A feeler arm on a classroom robot must turn about an upright screw, yet stay where a wall last pushed it. Your part is the bearing between arm and screw, and it also decides how hard a spring presses on the arm.

From the bottom up: a steel washer (5 mm bore, 10 mm outside), the arm (10 mm high, bore 6.2 mm), a steel shim 0.5 mm thick (bore 6.1 mm), a curved spring washer (bore 6.2 mm), and the head of a 3/16-24 screw, 8.7 mm across. The spring washer is 1.7 mm high when free and must give 8 N, which it does at 0.8 mm. The screw, 4.76 mm thick, is tightened to about 300 N, and none of that may reach the arm. Side load from knocks: up to 100 N. It runs dry. 6,000 a year.

The stack gives the length: 10 + 0.5 + 0.8 = 11.3 mm. The screw clamps the sleeve hard against the washer below, and the spring gets only the height that is left. Its rate is 8 / 0.9, about 9 N per mm, so an error of 0.1 mm in length shifts the force by 0.9 N. A lathe holds that easily. A plastic sleeve would creep under the clamp and change the force.

I turn it from free-cutting brass, which runs dry against the arm. It is 6 mm outside, for 0.2 mm of play in the arm and 0.1 mm in the shim, and 4.9 mm inside. A 0.2 mm chamfer on both outer edges helps it into the bore.

The end face that meets the washer is then a ring from 5 to 5.6 mm, about 5 mm². It carries 300 / 5 = 60 MPa, which brass stands. The side load on 6 × 10 mm is only 1.7 MPa.

The part in build123d (millimetres):

```python
"""Pivot sleeve."""

from build123d import *

BEAM = 10  # height of the arm
SLEEVE_BORE = 4.9
PIVOT_D = 6
SLEEVE_CHAMFER = 0.2
SHIM_T = 0.5
SPRING_FITTED = 0.8
PIVOT_SLEEVE = BEAM + SHIM_T + SPRING_FITTED
ON_FLOOR = (Align.CENTER, Align.CENTER, Align.MIN)
length = PIVOT_SLEEVE
outside = PIVOT_D

with BuildPart() as part:
    Cylinder(outside / 2, length, align=ON_FLOOR)
    chamfer(part.edges().filter_by(GeomType.CIRCLE), SLEEVE_CHAMFER)
    Hole(SLEEVE_BORE / 2)

result = part.part
```
